In a servo motor's connection ring, neighbouring stator coils are joined in pairs. This part makes one such joint.

- Each coil ends in an upright tail of enamelled flat wire, 0.9 × 5.6 mm bare. Seen from the motor's axis, with x outward along the coil's tooth, the tail's centre is at x = 65.05, y = −12.8 mm, and its 5.6 mm side runs along y. The second tooth is turned by 30° from the first.
- The tails stand up well above the part's place, and the joints are made from above.
- It lies on the flat floor of a trough of glass-filled PBT, between walls at 62 and 70 mm radius. The walls have 0.75 mm radii at their roots.
- Current: 32 A lasting, about 130 A for a second or two.
- It is potted in resin, at about 100 °C.
- 18,000 a year.

The link carries current between two fixed tails, so it is copper, and flat, which lets it lie on the trough's floor. It is laser-cut from 1.2 mm sheet and tumbled to take off the burrs; no tool is needed for the outline.

The shape is an arc from 63.2 to 69.2 mm radius. That leaves 1.2 and 0.8 mm to the walls, enough to clear their 0.75 mm root radii. Between the tails the section is 6 × 1.2 = 7.2 mm², against 5.0 mm² in the wire, so at 32 A it runs at 4.4 A/mm² and stays cooler than the coil.

Two slots of 1.2 × 6.0 mm take the tails, with 0.15 mm of play on the wire's flat sides and 0.2 mm at its edges. Slots of the bare wire's own size, 0.9 × 5.6 mm, wouldn't drop over two fixed tails. Beyond each slot's outer end 1.6 mm of copper remains, which closes the eye. Each end is cut parallel to its own tooth.

A flat, closed eye can't be hot-crimped here, since jaws would have to squeeze it edgewise from the 1.2 and 0.8 mm gaps beside the plastic walls. The tails are instead stripped of their enamel and soldered into the slots from above, at about 250 °C; tin-copper solder melts at 227 °C, well above the 100 °C in the resin. But the trough's PBT melts at about 225 °C, and its floor would give way under the hot link. So the trough's designer is asked to have it moulded in glass-filled PPS, which melts at about 280 °C. The link mustn't be soldered in a trough of PBT.

The part in FreeCAD (millimetres):

```python
"""Coil link. It joins the inner tails of two neighbours."""

import math
import FreeCAD as App
import Part
from FreeCAD import Vector

TEETH = 12
TOOTH_W = 19
TOOTH_STEP = 360 / TEETH
WIRE_W = 5.6
WIRE_T = 0.9
COIL_FROM = 64.6
COIL_PLAY = 0.5
COIL_HALF = TOOTH_W / 2 + COIL_PLAY
INNER_TAIL = (COIL_FROM + WIRE_T / 2, -COIL_HALF - WIRE_W / 2)
BAR_T = 1.2
LINK_R = (63.2, 69.2)
EYE = 1.8  # from the wire to the link's end
TAIL_PLAY = (0.3, 0.4)  # of a tail in its slot, over the wire's thickness and width; it is soldered in from above


def point_at(r, y, angle=0):
    """The point at radius r and height y, turned about the axis by angle."""
    point = Vector(math.sqrt(r**2 - y**2), y, 0)
    return App.Rotation(Vector(0, 0, 1), angle).multVec(point)


first, last = -COIL_HALF - WIRE_W - EYE, EYE - COIL_HALF
inner_first, outer_first = [point_at(r, first) for r in LINK_R]
inner_last, outer_last = [point_at(r, last, TOOTH_STEP) for r in LINK_R]

profile = Part.Wire([
    Part.Arc(outer_first, Vector(LINK_R[1], 0, 0), outer_last).toShape(),
    Part.LineSegment(outer_last, inner_last).toShape(),
    Part.Arc(inner_last, Vector(LINK_R[0], 0, 0), inner_first).toShape(),
    Part.LineSegment(inner_first, outer_first).toShape(),
])
link = Part.Face(profile).extrude(Vector(0, 0, BAR_T))

slot_t, slot_w = WIRE_T + TAIL_PLAY[0], WIRE_W + TAIL_PLAY[1]
slot = Part.makeBox(slot_t, slot_w, BAR_T + 2, Vector(INNER_TAIL[0] - slot_t / 2, INNER_TAIL[1] - slot_w / 2, -1))
for turn in (0, TOOTH_STEP):
    link = link.cut(slot.rotated(Vector(0, 0, 0), Vector(0, 0, 1), turn))

result = link
Part.show(result)
```
